- Carries a motor's glass code disc and a small ring magnet on the shaft's end, at up to 5000 rpm.
- Datum: the rear face of the shaft's bearing, 12 mm bore; distances run rearward, in mm.
- The shaft's stub is 8 h6, ends at 5.8 and has an M3 thread in its end. This part must also clamp the bearing's inner ring.
- Disc: bore 11.6, 1 thick, near face at 6.8. It is centred by its tracks before it is fixed.
- Magnet: bore 8, outside 12, from 8.1 to 10.1, magnetised across.
- Room: an 18 mm hole round the axis up to 3.8; then a board whose edge is 7.5 from the axis, up to 4.8; another board across the axis at 14.2.
- About 105 °C.
- 60,000 a year.

The disc must run true, so bore, nose and disc seat are turned in one chucking from aluminium bar. Aluminium is light and doesn't divert the magnet's field.

The nose is 14 mm across, which clears the board's edge by 0.5 mm. Its edge is broken by only 0.1 mm, because a larger chamfer would eat into the narrow land on the bearing ring. Behind the board a 15 mm flange widens the disc's seat. The disc's spigot is 11.3 mm, so the disc can move 0.15 mm each way while it is centred, and is then glued.

One M3 screw on the axis clamps the hub and the bearing's inner ring to the shaft. Its 5.5 mm head doesn't reach the magnet, which is glued to its seat. At 1 N m it pulls about 1.7 kN. The end wall is 4 mm thick, but only 2 mm of it joins the 7.9 mm magnet seat to the body: 1670 / (π x 7.9 x 2) = 34 MPa in shear, which 6061-T6 bears easily. The bore is 6.1 mm deep, so the stub never bottoms. No key is needed, since the hub drives only the disc and magnet.

The model, in OpenSCAD:

```openscad
// Encoder hub. Its nose, at z = 0, clamps the rear bearing's inner ring; rearward is -z.
//
// REAR_BEARING_Z, DISC_Z and HUB_END_Z are places in the motor, counted from its mounting face.

$fn = 96;

LEAD_IN = 0.3;
M3_CLEAR = 3.4;
REAR_BEARING_Z = -82.2;
STUB_D = 8;
DISC_ID = 11.6;
DISC_T = 1;
DISC_Z = -90;
HUB_D = 14;
HUB_FLANGE_D = 15;
HUB_FLANGE_T = 1.5;
HUB_END_Z = -92.3;
HUB_END_T = 4;
HUB_NOSE_BREAK = 0.1;  // the nose's face reaches past the corner of the bearing's inner ring
COUNT_MAGNET = [8, 12, 2];  // bore, outside and width; its two poles are counted while the supply is off

HUB_L = REAR_BEARING_Z - HUB_END_Z;
HUB_SEAT = REAR_BEARING_Z - DISC_Z - DISC_T;
HUB_SPIGOT_D = DISC_ID - 0.3;  // the disc has play to be centred on its tracks before the glue sets
HUB_MOUTH = 0.5;
HUB_END_D = COUNT_MAGNET[0] - 0.1;
HUB_STEP = HUB_L - COUNT_MAGNET[2];

bore = STUB_D / 2;
spigot = HUB_SPIGOT_D / 2;
flange = HUB_FLANGE_D / 2;
end = HUB_END_D / 2;
c = LEAD_IN;

module hub() {
    rotate_extrude()
        polygon([
            [bore + HUB_MOUTH, 0],
            [HUB_D / 2 - HUB_NOSE_BREAK, 0],
            [HUB_D / 2, -HUB_NOSE_BREAK],
            [HUB_D / 2, HUB_FLANGE_T - HUB_SEAT],
            [flange, HUB_FLANGE_T - HUB_SEAT],
            [flange, -HUB_SEAT],
            [spigot, -HUB_SEAT],
            [spigot, c - HUB_STEP],
            [spigot - c, -HUB_STEP],
            [end, -HUB_STEP],
            [end, c - HUB_L],
            [end - c, -HUB_L],
            [M3_CLEAR / 2, -HUB_L],
            [M3_CLEAR / 2, HUB_END_T - HUB_L],
            [bore, HUB_END_T - HUB_L],
            [bore, -HUB_MOUTH]
        ]);
}

hub();
```
